The gripper's piston rod runs low in the hand, but the rod that pushes the wafer runs above it. Link the two, and carry the magnet by which a sensor reads their position.

Datum: the lower rod's axis. The upper rod is parallel, 4.4 mm higher. Both end in spigots, 2.5 mm across and 3 mm long, that point towards each other's side. The magnet is a disc, 3 mm across and 3 mm thick, with its axis along the rods. The sensor's face is 8.6 mm to one side, and the magnet should run close to it at the lower rod's height.

The roof is 7.7 mm above the datum and the floor 7.5 mm below. Lengthwise there are 13 mm, of which the stroke takes 8. The force is at most 9 N, either way, and nothing may work loose: play here would show as a false reading. 300 a year.

Three holes fix the piece, so its outline is simply a band round them: 3 mm radius at the rods, 2.7 mm at the magnet. The upper end then stands 7.4 mm above the datum, 0.3 mm under the roof, and the metal round the magnet passes the sensor at 0.4 mm.

It is milled from 6061, which doesn't disturb the magnet's field, and tumbled. The thickness of 3 mm matches the spigots and the magnet and leaves 2 mm of the length free.

The rods' holes are reamed to 2.48 mm in one set-up, so the rods are parallel and pressed in without play. Between them 1.9 mm of metal remains. The offset turns 9 N into 9 × 4.4 = 40 N mm, which a 3 mm long press fit resists with forces of some 20 N. The magnet sits 5.5 mm to the side in a 3.1 mm hole, with room for adhesive, because pressing could crack it.

The part in FreeCAD (millimetres):

```python
"""Yoke. The origin is on the lower rod's axis and z runs along the rods; what is up in the hand is -x here, and the magnet lies towards +y."""

import math

import FreeCAD as App
import Part
from FreeCAD import Vector

TIGHT = -0.02
EASY = 0.1  # the magnet's hole is so much wider than the magnet, for adhesive
PISTON_Z = 9.3
PUSH_Z = 13.7
SPIGOT_D = 2.5
YOKE_T = 3
MAGNET_Y = 5.5
MAGNET_D = 3


def drilled(shape, places, d, depth):
    return shape.cut([Part.makeCylinder(d / 2, depth, Vector(x, y, 0)) for x, y in places])


def band(wheels):
    """The face inside a band round wheels (x, y, radius), counter-clockwise."""

    def rim(wheel, angle):
        x, y, r = wheel
        return Vector(x + r * math.cos(angle), y + r * math.sin(angle), 0)

    spans = []
    for a, b in zip(wheels, wheels[1:] + wheels[:1]):
        dx, dy = b[0] - a[0], b[1] - a[1]
        out = math.atan2(dy, dx) - math.acos((a[2] - b[2]) / math.hypot(dx, dy))
        spans.append((a, b, out))
    edges = []
    for (a, b, out), (_, _, following) in zip(spans, spans[1:] + spans[:1]):
        turn = (following - out) % (2 * math.pi)
        edges.append(Part.LineSegment(rim(a, out), rim(b, out)).toShape())
        edges.append(Part.Arc(rim(b, out), rim(b, out + turn / 2), rim(b, following)).toShape())
    return Part.Face(Part.Wire(edges))


offset = PUSH_Z - PISTON_Z
yoke = band([(0, 0, 3), (0, MAGNET_Y, 2.7), (-offset, 0, 3)]).extrude(Vector(0, 0, YOKE_T))
yoke = drilled(yoke, [(0, MAGNET_Y)], MAGNET_D + EASY, YOKE_T)
yoke = drilled(yoke, [(0, 0), (-offset, 0)], SPIGOT_D + TIGHT, YOKE_T)

result = yoke
Part.show(result)
```
